A 20 litre steel pail stands on a steel shelf while a pressed-in plate empties it. When that plate is pulled out again, it tries to lift the pail. Two fixed hooks and two movable clamps hold the pail down. Design the hook.

Everything is measured from the pail's axis and the shelf's top. The pail's wall has a radius of 140.5 mm. Its bottom seam sticks out to 143 mm and is 7 mm high. The operator slides the pail along the shelf until it meets both hooks, which stand 90° apart and must centre it. In the hooks' direction the shelf ends 210 mm from the axis.

Two air cylinders of 80 mm bore at 6 bar do the lifting, about 6,000 N in all. Count on 1,500 N for each hook. Paste gets spilt here. 120 a year.

The seam is the only thing on the pail to hold, and it offers just 2.5 mm. The hook's nose therefore reaches in to a radius of 141 mm, 0.5 mm short of the wall, and covers 2 mm of the seam. Its underside is 8 mm up, so the seam slides in with 1 mm to spare. The heel stands at 143.3 mm and stops the seam, and with two hooks at 90° that centres the pail.

It is a flat profile, so it is laser cut from 12 mm S235. That thickness puts 1500 / (2 x 12) = 63 N/mm² on the strip of seam under the nose.

The foot runs back to 180 mm. The lift acts about 20 mm from its middle, and 37 mm of weld on each side takes that at roughly 30 N/mm² with a 3 mm throat. It is welded along its sides only, because a bead at the heel would keep the seam out.

The part in CadQuery (millimetres):

```python
"""Pail hook."""

import cadquery as cq

PAIL_R, PAIL_SEAM = 140.5, (143, 7)  # straight steel pail of 20 litres, bore 280, 350 high: its wall, and its bottom seam's radius and height
CLAMP_TOE = PAIL_R + 0.5
CLAMP_PAD = (40, PAIL_SEAM[1] + 1)
HOOK = (180, 30, 12)


def make_pail_hook():
    """x from the pail's axis, y up."""
    (back, high, t), heel, gap = HOOK, PAIL_SEAM[0] + 0.3, CLAMP_PAD[1]
    return (
        cq.Workplane("XY")
        .polyline([(heel, 0), (heel, gap), (CLAMP_TOE, gap), (CLAMP_TOE, high - 8), (heel + 2, high), (heel + 12, high), (back, gap), (back, 0)])
        .close()
        .extrude(t)
    )


result = make_pail_hook()
```
